- Links a servo's hollow output shaft to the potentiometer that reads its angle. Any play here becomes steering error. Datum: the lower end face of the output shaft, z up.
- Output shaft: bore 6.2 mm, narrowing slightly above z 2.5 and open to z 13.7. A notch across its end wall on the +x side is 2 mm wide and 1 mm high. The coupler must stay in this shaft and not stand outside its 8 mm journal.
- Potentiometer shaft: 4 mm, on the same axis, with one flat 1 mm from the axis facing +x. It reaches from below up to z 7.5.
- The output shaft is lowered onto it blind. It must fit one way round only, and slide on without pushing the potentiometer off its seat.
- Torque to turn: 3 mN m.
- Some grease. 20,000 a year.

Torque is tiny, and what counts is zero play with an easy push. That calls for a light spring grip. Acetal is springy and slippery, and moulding gives the D-shaped socket at no extra cost.

- A collar 6.28 mm across and 2.5 mm long presses into the 6.2 mm bore. A key fills the notch and fixes the angle; it ends 3.7 mm from the axis, inside the journal.
- Above the collar, a slit divides the wall into a half-round jaw and a flat one, up to z 7. They are 5.8 mm across, so they have room to spread inside the bore.
- The socket tapers. At its mouth it is 0.1 mm a side larger than the shaft, and at the jaw tips it is 0.05 mm a side smaller. The shaft enters freely and is gripped only at the end.
- On the flat jaw's side, the slit's edge starts 0.9 mm from the axis. Its draft sets it back to 0.94 mm at the tip, short of the socket's 0.95, so the socket shapes the whole face. An edge that starts at 0.95 mm ends at 0.99; the jaw then grips the flat by only 0.01 mm instead of 0.05, and moulding scatter can turn that into play.
- A flared mouth guides the blind assembly, and the single flat allows one position.

The grip is estimated at 6 N and the sliding force at under 3 N, both to be tested.

CAD program (build123d, mm):

```python
"""Coupler. Its origin is the mouth of its socket."""

import math
from build123d import *

DRAFT = 0.5
LEAD_IN = 0.3
LOWER_BORE = 8
POT_SHAFT_D = 4
POT_FLAT = 1
COUPLER_BORE_D, COUPLER_PRESS = 6.2, 0.08
COUPLER_L, COUPLER_COLLAR_L, COUPLER_KEY_W, COUPLER_KEY_H = 7, 2.5, 2, 1
JAW_D, JAW_T, JAW_SLIT, JAW_GRIP, JAW_MOUTH_PLAY = 5.8, 1.1, 1, 0.05, 0.1  # grip and play a side
UP = [0, 0, 1]
ON_BASE = (Align.CENTER, Align.CENTER, Align.MIN)


def level(z):
    return Plane.XY.offset(z)


def flatted(diameter, flat):
    """A circle with one flat, which faces +x."""
    with BuildSketch() as section:
        Circle(diameter / 2)
        with Locations((flat, 0)):
            Rectangle(diameter, diameter, align=(Align.MIN, Align.CENTER), mode=Mode.SUBTRACT)
    return section.sketch


def coupler_key():
    """The section of the coupler's key, and of its notch in the end of the output shaft."""
    with BuildSketch(Plane.YZ) as key:
        Trapezoid(COUPLER_KEY_W, COUPLER_KEY_H, 80, align=(Align.CENTER, Align.MIN))
    return key.sketch


def coupler_socket():
    """The D-shaped socket: loose at its mouth, and closer than the potentiometer's shaft at the tips of the jaws."""
    taper = math.degrees(math.atan((JAW_MOUTH_PLAY + JAW_GRIP) / COUPLER_L))
    with BuildPart() as socket:
        extrude(flatted(POT_SHAFT_D + 2 * JAW_MOUTH_PLAY, POT_FLAT + JAW_MOUTH_PLAY), COUPLER_L, dir=UP, taper=taper)
        extrude(flatted(POT_SHAFT_D + 2 * (JAW_MOUTH_PLAY + LEAD_IN), POT_FLAT + JAW_MOUTH_PLAY + LEAD_IN), 3 * LEAD_IN, dir=UP, taper=30)
    return socket.part


collar_r = (COUPLER_BORE_D + COUPLER_PRESS) / 2
with BuildPart() as coupler:
    Cylinder(collar_r, COUPLER_COLLAR_L, align=ON_BASE)
    chamfer(coupler.edges().sort_by(Axis.Z)[-1], collar_r - JAW_D / 2)
    with BuildSketch(level(COUPLER_COLLAR_L)):  # a half-round jaw and a flat one
        add(flatted(JAW_D, POT_FLAT + JAW_T))
        with Locations((POT_FLAT - JAW_SLIT, 0)):
            Rectangle(JAW_SLIT - 2 * JAW_GRIP, JAW_D, align=(Align.MIN, Align.CENTER), mode=Mode.SUBTRACT)  # twice the grip, so that the draft doesn't set the flat jaw back past the socket's face
    extrude(amount=COUPLER_L - COUPLER_COLLAR_L, taper=DRAFT)
    extrude(coupler_key(), LOWER_BORE / 2 - LEAD_IN)
    add(coupler_socket(), mode=Mode.SUBTRACT)

result = coupler.part
```
